Under each front arm of a toy quadcopter, a cover closes the drive and the aircraft stands on it. The datum is the crossing of motor and rotor axes, with x outward and z up; the floor is at z = −30.3. The arm's upper shell ends at z = −3.2, with a pod of 6 mm inner radius round the rotor axis and bosses with 1.1 mm pilot holes at (−6.6, ±3.25) and (−37, 0). The boss at x = −37 ends higher, at z = −2.6. A socket for the rotor guard's tenon, 5.2 mm wide, runs outward from the pod to x = 11; it is open below, and the cover must close it. The guard's clip reaches round pod and socket, with 0.1 mm of play, down to z = −5.

A 7 × 20 mm motor lies inward from x = −8.2 and needs cooling air. The rotor shaft's lower bush, 3 mm across and 2 mm long, sits from z = −4.03 to −2.03 and must line up with one in the shell. A backing pin must reach the shaft's end from below during assembly. An aircraft of up to 100 g lands on this cover, with knocks from the side. Make 400,000 a year.

Bush seat and leg belong to one ABS moulding, which saves a joint where the landing load enters.

Two arcs of a spigot rise into the pod and bring the lower bush into line with the upper one. The bush sits in a boss with three crush ribs, which rises from a 1.2 mm floor. Two cross ribs press the motor up into the shell, slits on each edge let its air out, and three 1.4 mm screws clamp the cover.

The leg tapers from about 10 × 7 mm under the pod to 3.9 × 4 mm at the floor. Solid, its top would sink and cool slowly. A core from the gear room hollows it down to z = −24 and narrows with the leg, to leave walls of about 1 mm, and up to 1.6 mm at the top. A groove 2.1 mm wide in the inboard face thins the rest. The same groove gives the backing pin its way to a 1.2 mm hole under the shaft.

The groove runs up to the pod's underside at z = −5.4. If it ended at z = −8.1, a block 3.9 mm thick would stand between it and the gear room's floor at z = −4.2, and would sink and cool slowly, right beside the bush seat. So would the groove's flanks, which at the leg's full width would be up to 2.8 mm thick. Inward of x = 1.9 they are therefore cut back from outside, to 1.5 mm at the top and tapering to 0.95 mm at the foot; at an even thickness they would widen downward and lock the leg in the mould.

The groove reaches outward past x = 1.9 only below the core, from z = −24.9 down, where it leaves an outer wall of 1.5 mm. Below a core that ended at z = −15 this wall would be 2.4 mm thick. The long core has its price: its steel reaches 20 mm below the gear room's floor and is 1 mm thick at the tip. The gate must let the melt reach both its faces together, and the first mouldings are to be cut open to see whether it bends.

Two webs 1.2 mm thick, in line with the flanks and reaching inward to x = −5, tie the leg to the cover near the two pod screws and carry a knock there. The groove would cut a single web in the middle off from the leg. The strength of these webs and of the thinned leg sideways is to be tested.

CAD program (build123d, mm):

```python
"""Front cover: the rear arms' cover, short foot included, with a long leg added."""

from functools import cache
from math import cos, radians, sin, tan
from build123d import *

WALL, STOUT_WALL, THICK_WALL = 0.9, 1, 1.25
DRAFT = 1.0
SLIGHT_DRAFT = 0.6  # ribs and bores
TIGHT = 0.08  # interference on the motor's diameter, where the cross ribs press it
SMALL_CLEAR = 1.6
SMALL_HEAD_ROOM = 2.9
FRONT_HINGE = (21.5, -21.5, 30.3)
REAR_HINGE = (20, 24, 8.3)
KNUCKLE_HALF = 3.2
SEAM = -KNUCKLE_HALF
ARM_ROWS = [(-44, 3.6, 3.9), (-42.5, 3.7, 4.8), (-26, 5, 4.8), (-4, 5, 4.8)]  # x, half width, half depth
POD_R = 6.9
POD_BOTTOM = -5.4
BAND_FROM = -9
BAND_TO = -3
BAND_HALF = 5.7
VENT_XS = (-15, -18.5, -22)
VENT_WIDTH = 1.3
VENT_INNER = 3.1
VENT_BOTTOM = -2.1
FOOT_X, FOOT_D, FOOT_BOTTOM = -7.6, 3.6, -REAR_HINGE[2]
LEG_ROWS = [(POD_BOTTOM + 0.3, -3.6, 6.6, 3.6), (-8, -2.1, 6.4, 3.4), (-12, -1.1, 6, 3.1), (-FRONT_HINGE[2], 0.5, 4.4, 2)]
LEG_GROOVE, LEG_FLANK, LEG_STEP = 2.1, 1, 1.9  # widths at the foot; inward of the step the groove's flanks are cut back
LEG_WEB, LEG_WEB_Y, LEG_WEB_END, LEG_WEB_BOTTOM = 1.2, 1.55, -5, -7.8
LEG_CORE = [(SEAM, 2.75, 5, 2.1), (-12, 2.85, 4.9, 2), (-24, 3, 4, 1.35)]  # cores the leg from the gear room; rows like the leg's
SOCKET_END = 11
SOCKET_HALF = 2.6
POD_SCREW_X = -6.6
POD_SCREW_Y = 3.25
ROOT_SCREW_X = -37
POD_SCREW_SEAT, ROOT_SCREW_SEAT, ROOT_BOSS_FACE = -4.2, -3.6, -2.6
CRADLE_XS = (-11.5, -25.2)
MOTOR_D = 7
MOTOR_LENGTH = 20
MOTOR_FACE = -8.2
GEAR_BOTTOM = -2
ANVIL_D = 1.2  # hole under the shaft for the pin that backs it while the hub is pressed on
BUSH_D, BUSH_LENGTH, BUSH_BOSS_D, BUSH_TIGHT, CRUSH_RIB_D = 3, 2, 5.2, 0.05, 1
PLAY_DOWN = 0.03
LOWER_BUSH = GEAR_BOTTOM - PLAY_DOWN - BUSH_LENGTH


def level(z):
    return Plane.XY.offset(z)


def toward(angle, length=1):
    return Vector(length * cos(radians(angle)), length * sin(radians(angle)))


def peg(x, y, z0, z1, d, draft=SLIGHT_DRAFT):
    """A round boss or core pin, d across at z0, that narrows toward z1."""
    height = abs(z1 - z0)
    base = Plane((x, y, z0), z_dir=(0, 0, z1 - z0))
    return Solid.make_cone(d / 2, d / 2 - height * tan(radians(draft)), height, base) if draft else Solid.make_cylinder(d / 2, height, base)


def pad(corners, z0, z1, draft=SLIGHT_DRAFT, radius=0):
    """An outline at z0 that is drawn toward z1 and narrows on its way."""
    area = sum(a[0] * b[1] - a[1] * b[0] for a, b in zip(corners, [*corners[1:], corners[0]]))
    with BuildPart() as body:
        with BuildSketch(level(z0)) as plan:
            Polygon(*corners[::1 if area > 0 else -1], align=None)
            if radius:
                fillet(plan.vertices(), radius)
        extrude(amount=abs(z1 - z0), taper=draft)
    return body.solid() if z1 > z0 else body.solid().mirror(level(z0))


def rib(x0, x1, y0, y1, z0, z1, draft=SLIGHT_DRAFT, radius=0):
    return pad([(x0, y0), (x1, y0), (x1, y1), (x0, y1)], z0, z1, draft, radius)


def turned(corners):
    """A half section (radius, z), revolved about z."""
    with BuildPart() as body:
        with BuildSketch(Plane.XZ):
            Polygon(*corners, align=None)
        revolve(axis=Axis.Z)
    return body.part


def lead_in(x, y, z, into, d, size=0.3):
    """The chamfer at the mouth of a bore of d that goes up (1) or down (-1) from z."""
    return Solid.make_cone(d / 2 + size, d / 2 - 0.1, size + 0.1, Plane((x, y, z), z_dir=(0, 0, into)))


def bar_section(x, half, z0, z1, radius):
    """A section of the arm, widest at the seam z0, with its far corners rounded."""
    lean = abs(z1 - z0) * tan(radians(DRAFT))
    with BuildSketch(Plane.YZ.offset(x)) as section:
        Polygon((-half, z0), (half, z0), (half - lean, z1), (lean - half, z1), align=None)
        fillet(section.vertices().group_by(Axis.Y)[-1 if z1 > z0 else 0], radius)
    return section.sketch


def bush_seat(z0, z1):
    """A bore with three crush ribs. The bush is shut in between the bore's end and the gear."""
    ribs = [peg(*tuple(toward(angle, (BUSH_D - BUSH_TIGHT + CRUSH_RIB_D) / 2))[:2], z0, z1, CRUSH_RIB_D, 0) for angle in (0, 120, 240)]
    return peg(0, 0, z0, z1, BUSH_D + 0.1, 0) - ribs


def anvil_hole(z):
    return peg(0, 0, z, LOWER_BUSH, ANVIL_D, 0)


def lower_vents():
    return [rib(x - VENT_WIDTH / 2, x + VENT_WIDTH / 2, side * VENT_INNER, side * 7, POD_BOTTOM - 2, VENT_BOTTOM, DRAFT) for x in VENT_XS for side in (1, -1)]


def motor_seat():
    return Solid.make_cylinder(MOTOR_D / 2 - TIGHT / 2, MOTOR_LENGTH, Plane.YZ.offset(MOTOR_FACE - MOTOR_LENGTH))


POD_SCREWS = [(POD_SCREW_X, POD_SCREW_Y), (POD_SCREW_X, -POD_SCREW_Y)]


@cache
def make_rear_cover():
    """Closes the arm from below; carries the lower bush and a short foot."""
    floor, pod_inside = POD_BOTTOM + 1.2, POD_R - WALL
    with BuildPart() as cover:
        loft([bar_section(x, half, SEAM, min(-depth, SEAM - 1.2), 1.1) for x, half, depth in ARM_ROWS], ruled=True)
        add(turned([(0, SEAM), (POD_R, SEAM), (POD_R - 0.03, POD_BOTTOM + 0.5), (POD_R - 0.5, POD_BOTTOM), (0, POD_BOTTOM)]))
        add(rib(BAND_FROM, BAND_TO, -BAND_HALF, BAND_HALF, SEAM, POD_BOTTOM, DRAFT))
        add(rib(POD_R - 2, SOCKET_END, -SOCKET_HALF, SOCKET_HALF, SEAM, SEAM - THICK_WALL, DRAFT, 0.6))
        add(peg(FOOT_X, 0, SEAM - 1, FOOT_BOTTOM, FOOT_D + 0.1, DRAFT))
        # hollow for the motor's belly and the gear room
        for x0, x1, half in ((ROOT_SCREW_X + 3, MOTOR_FACE + 0.2, VENT_INNER - 1), (ROOT_SCREW_X + 3, CRADLE_XS[1] - 0.4, 3.3)):
            add(rib(x0, x1, -half, half, SEAM, STOUT_WALL - ARM_ROWS[-1][2], DRAFT), mode=Mode.SUBTRACT)
        add(peg(0, 0, SEAM, floor, 2 * pod_inside - 1.2, DRAFT), mode=Mode.SUBTRACT)
        add(peg(FOOT_X, 0, SEAM, FOOT_BOTTOM + WALL, FOOT_D - 2 * WALL), mode=Mode.SUBTRACT)
        for x in CRADLE_XS:
            add(rib(x - 0.5, x + 0.5, -3.5, 3.5, floor + 0.1, -2.5))
        add(motor_seat(), mode=Mode.SUBTRACT)
        # two arcs of a spigot bring the bushes into line
        with BuildPart():
            add(turned([(pod_inside - 1.25, floor - 0.1), (pod_inside - 0.04, floor - 0.1), (pod_inside - 0.07, SEAM + 0.9), (pod_inside - 0.25, SEAM + 1.2), (pod_inside - 1.2, SEAM + 1.2)]))
            add(rib(-3.2, 3.2, -POD_R, POD_R, floor - 0.1, SEAM + 1.2, 2), mode=Mode.INTERSECT)
        add(peg(0, 0, floor - 0.1, LOWER_BUSH + BUSH_LENGTH - 0.1, BUSH_BOSS_D))
        add(bush_seat(LOWER_BUSH + BUSH_LENGTH, LOWER_BUSH), mode=Mode.SUBTRACT)
        add(lead_in(0, 0, LOWER_BUSH + BUSH_LENGTH - 0.1, -1, BUSH_D), mode=Mode.SUBTRACT)
        add(anvil_hole(POD_BOTTOM), mode=Mode.SUBTRACT)
        add(peg(ROOT_SCREW_X, 0, SEAM - 0.1, ROOT_BOSS_FACE, 4.6))
        for x, y, seat in [*[(x, y, POD_SCREW_SEAT) for x, y in POD_SCREWS], (ROOT_SCREW_X, 0, ROOT_SCREW_SEAT)]:
            add(peg(x, y, POD_BOTTOM, ROOT_BOSS_FACE, SMALL_CLEAR, 0), mode=Mode.SUBTRACT)
            add(peg(x, y, POD_BOTTOM, seat, SMALL_HEAD_ROOM, 0), mode=Mode.SUBTRACT)
        add(lower_vents(), mode=Mode.SUBTRACT)
    return cover.part


def leg_bar(rows):
    """A rounded bar through a table of sections: z, inner and outer x, half width."""
    with BuildPart() as bar:
        for z, x0, x1, half in rows:
            with BuildSketch(level(z)):
                with Locations(((x0 + x1) / 2, 0)):
                    RectangleRounded(x1 - x0, 2 * half, 0.62 * min(half, (x1 - x0) / 2))
        loft(ruled=True)
    return bar.part


with BuildPart() as cover:
    add(make_rear_cover())
    leg_foot, leg_top = LEG_ROWS[-1][0], LEG_ROWS[0][0] + 0.1
    with BuildPart():
        add(leg_bar(LEG_ROWS))
        # a groove in the inboard face, up to the pod, cores the leg and lets the anvil's pin through
        for end, top in ((LEG_ROWS[-1][2] - 1, LEG_CORE[-1][0] - WALL), (LEG_STEP, leg_top)):
            add(rib(-4.5, end, -LEG_GROOVE / 2, LEG_GROOVE / 2, leg_foot, top), mode=Mode.SUBTRACT)
        # its flanks are cut back from outside, and thin toward the foot so that the leg leaves the mould
        for side in (1, -1):
            add(rib(-4.5, LEG_STEP, side * (LEG_GROOVE / 2 + LEG_FLANK), side * 4.5, leg_foot, leg_top), mode=Mode.SUBTRACT)
    # two webs in line with the flanks carry a knock on the leg to the screws
    for y in (LEG_WEB_Y, -LEG_WEB_Y):
        add(rib(LEG_WEB_END, 0, y - LEG_WEB / 2, y + LEG_WEB / 2, POD_BOTTOM + 0.1, LEG_WEB_BOTTOM, DRAFT))
    add(leg_bar(LEG_CORE), mode=Mode.SUBTRACT)

result = cover.part
```
